This piece carries all the wheels on one side of a tracked field robot. Measure from the drive shaft's centre, forward and up; the ground is 100 mm below it.

- Gearmotor, inner face: 40 mm pilot at the datum, four M6 on a 54 mm square.
- Idler, on a 12 mm stud: 560 forward, level with the datum, sliding 8 forward and 34 back.
- Road wheels, on 12 mm studs with 35 mm washers: 200 and 360 forward, 36 below.
- Three cross tubes, 20 × 40 on edge, meet the inner face at 62 behind and at 358 and 488 forward, tops 65 up, under a flat cover.
- A 20 × 40 × 454 aluminium box beam lies on the outer face, centred 275 forward and 25 up, with M5 screws at 376 and 468 forward.
- A jack lug, 12 thick and 26 high, is welded to the inner face from 495 to 507 forward, level with the datum; its bolt tensions the idler.

One road wheel may take 450 N, 59 mm outside the outer face, and 270 N outward at the ground. Stay within 600 forward, 90 behind, 60 below. Wet soil, salts. Four a year.

A road wheel's load bends its hanger sideways, and that sets the thickness. Just above the washer the hanger is about 60 mm wide. In 6 mm plate its section modulus is 361 mm³. There, 450 N at 62 mm from mid-plate and 270 N at 82 mm below make 50 N m, or 138 MPa. A 4 mm plate would reach about 310 MPa, beyond the 240 of 6061-T6.

That alloy welds to the tubes and beam, and one laser-cut blank holds every wheel position in one setting. Welding softens it to about 115 MPa for some 25 mm around, so the beam's stitches must keep that far from the hangers: none from 137 to 263 or from 297 to 423 forward. The lower edge drops only where there is a wheel or the gearbox; the hangers widen upward, toward the greater moment.

The idler's hole is a slot 12.5 wide, with 42 mm between its end centres. The pilot hole is 40.5, the gearbox screws get 6.6 and the beam's screws 5.5. One 72 × 26 window, centred 98 forward, saves weight behind the beam, which bridges it. Three more, centred 188, 288 and 423 forward, would reach over the road wheels' hangers, where the beam isn't welded. Only 46 mm of plate would be left beside the first, and 58 N m there would make about 210 MPa, in metal that the beam's stitches soften to about 115. Between the other two the front hanger would keep 63 mm, which would take about 154 MPa, and the weld of the cross tube at 358 forward softens it as much. Left solid, the hangers' 76 mm roots take about 120 MPa, in metal that the welds don't soften; 13 mm higher the load has spread over some 100 mm and makes about 97 MPa. The plate is coated after welding.

The model, in FreeCAD:

```python
"""Side plate. x runs rearward and y up from the ground; the drive shaft's centre, the brief's datum, is at (298, 100)."""

import math
import FreeCAD as App
import Part
from FreeCAD import Vector

BOTH = (1, -1)
CLEAR = {3: 3.4, 4: 4.5, 5: 5.5, 6: 6.6, 12: 12.5}  # clearance holes by thread
HALF = 10
SIDE_L = 700
FY = SIDE_L / 2 + HALF
LUG_PITCH = 40
LINKS = 42
TEETH = 14
WHEEL_R = 87
CARCASS = 7
TREAD = 6
AXLE_Z = WHEEL_R + CARCASS + TREAD
WHEELBASE, IDLER_Y = (LINKS - TEETH) * LUG_PITCH / 2, -262
SPROCKET_Y = IDLER_Y + WHEELBASE
ROAD_WHEEL = dict(r=51, dish=24, teeth=8, gap=24, gap_r=41)
ROAD_YS, ROAD_Z = (IDLER_Y + 5 * LUG_PITCH, SPROCKET_Y - 5 * LUG_PITCH), ROAD_WHEEL["r"] + CARCASS + TREAD
SIDE_T = 6
CHASSIS_TOP = 165
BOX_H = 40
BEAM_Z = 125
BEAM_BOLTS = (-170, -78)
TENSION, SLACK = 8, 34  # the idler's travel forward and back; 68 of loop let a row of lugs over it
JACK_Y = -209
GEARBOX_BOLT = 27
GEARBOX_PILOT = 40


def patch(xs, ys, r):
    return outline([(xs[0], ys[0]), (xs[1], ys[0]), (xs[1], ys[1]), (xs[0], ys[1])], r)


def holes(spots, d):
    return [Part.makeCylinder(d / 2, SIDE_T, Vector(x, y, 0)) for x, y in spots]


def about(middle, half):
    return middle - half, middle + half


def outline(corners, r):
    """A face through corners (x, y) or (x, y, radius); r rounds those that give no radius."""
    points, runs, edges = [Vector(c[0], c[1], 0) for c in corners], [], []
    for k, p in enumerate(points):
        radius = corners[k][2] if len(corners[k]) > 2 else r
        a, b = (points[k - 1] - p).normalize(), (points[(k + 1) % len(points)] - p).normalize()
        half = a.getAngle(b) / 2
        reach = radius / math.tan(half)
        runs.append((p + a * reach, p + (a + b).normalize() * (radius * (1 / math.sin(half) - 1)), p + b * reach))
    for before, run in zip(runs[-1:] + runs, runs):
        edges.append(Part.LineSegment(before[2], run[0]).toShape())
        edges.append(Part.Arc(*run).toShape())
    return Part.Face(Part.Wire(edges))


def slot(x1, x2, y, d):
    """A level slot of width d, its end centres at x1 and x2."""
    r = d / 2
    return Part.Face(Part.Wire([
        Part.LineSegment(Vector(x1, y - r, 0), Vector(x2, y - r, 0)).toShape(),
        Part.Arc(Vector(x2, y - r, 0), Vector(x2 + r, y, 0), Vector(x2, y + r, 0)).toShape(),
        Part.LineSegment(Vector(x2, y + r, 0), Vector(x1, y + r, 0)).toShape(),
        Part.Arc(Vector(x1, y + r, 0), Vector(x1 - r, y, 0), Vector(x1, y - r, 0)).toShape(),
    ]))


def gearbox_bolts():
    return [(s * GEARBOX_BOLT, t * GEARBOX_BOLT) for s in BOTH for t in BOTH]


belly, front, rear = BEAM_Z - BOX_H / 2 - 6, IDLER_Y - 34, FY + 16
hangers = [p for y in ROAD_YS for p in ((y - 38, belly), (y - 14, ROAD_Z - 18), (y + 14, ROAD_Z - 18), (y + 38, belly))]
up = Vector(0, 0, SIDE_T)
plate = outline([(front, CHASSIS_TOP), (front, 78), (JACK_Y + 20, 78), (JACK_Y + 40, belly), *hangers, (SPROCKET_Y - 80, belly), (SPROCKET_Y - 42, 60), (SPROCKET_Y + 42, 60), (rear, 112), (rear, CHASSIS_TOP, 3)], 8).extrude(up)
cuts = [slot(IDLER_Y - TENSION, IDLER_Y + SLACK, AXLE_Z, CLEAR[12]).extrude(up)]
cuts.append(patch(about(200, 36), about(BEAM_Z, 13), 10).extrude(up))  # lightening, behind the beam and clear of the hangers' roots
cuts += holes([(y, ROAD_Z) for y in ROAD_YS], CLEAR[12])
cuts += holes([(y, BEAM_Z) for y in BEAM_BOLTS], CLEAR[5])
cuts += holes([(SPROCKET_Y, AXLE_Z)], GEARBOX_PILOT + 0.5)
cuts += holes([(SPROCKET_Y + u, AXLE_Z + v) for u, v in gearbox_bolts()], CLEAR[6])

result = plate.cut(cuts)
Part.show(result)
```
